- The job is to provide the lower cutting edge for a long slot in 0.8 mm mild steel strip, inside a progressive die.
- Datum: centre of the slot, on the back of the die plate.
- Punch from above: 10 x 220 mm, corner radius 3.5 mm, entering about 2 mm.
- Die plate: 25 mm thick. The cutting edge must be level with its face and replaceable without scrapping the plate.
- Behind it lies a hardened plate with a 14 x 224 mm scrap opening.
- Room in the die plate: 30 x 245 mm.
- Load: 119 kN downward at each stroke, 40 strokes a minute. Slugs must drop freely.
- Burr below 0.1 mm; the face will be reground many times.
- Ten a year.

A separate insert confines a chip to one small piece. It is D2: milled, hardened, ground on its faces and wire eroded to outline.

The opening is 0.06 mm larger than the punch on each side, 7.5% of the sheet, to keep the burr low. That size runs 3 mm deep, of which about 2 mm can be reground away. Below it the opening widens to 1 mm a side over the punch, so slugs fall free.

A 6 mm wall round the slot gives a body of 22 x 232 mm, with 0.02 mm of interference in its window. It rests on the hardened plate over about 1,970 mm², so 119 kN gives 60 MPa.

Each short end has a heel at the back, 8 mm wide, 5 mm high and standing out 2 mm. The heels catch under the die plate and keep the punch from drawing the insert up. At the ends they leave the long walls plain.

CAD program (CadQuery, mm):

```python
"""Long slot die."""

import cadquery as cq

CLEARANCE = 0.06
LAND = 3
RELIEF = 1
LIGHT = 0.02
DIE_T = 25
COLLAR_H = 5
CORNER = 3.5
INSERT_WALL, HEEL, HEEL_W = 6, 2, 8
SLOT_L, SLOT_W = 10, 220


def grown(length, width, by=0, radius=CORNER):
    """A rectangle made larger all round, with its corners rounded."""
    return cq.Sketch().rect(length + 2 * by, width + 2 * by).vertices().fillet(radius + by)


frame_l, frame_w = SLOT_L + 2 * INSERT_WALL, SLOT_W + 2 * INSERT_WALL

die = cq.Workplane("XY").placeSketch(grown(frame_l, frame_w, LIGHT / 2)).extrude(DIE_T)
heel = cq.Workplane("XY").box(HEEL_W, frame_w + 2 * HEEL, COLLAR_H, centered=(True, True, False))
opening = cq.Workplane("XY").placeSketch(grown(SLOT_L, SLOT_W, CLEARANCE)).extrude(DIE_T)
relief = cq.Workplane("XY").placeSketch(grown(SLOT_L, SLOT_W, RELIEF)).extrude(DIE_T - LAND)

result = die.union(heel).cut(opening).cut(relief)
```
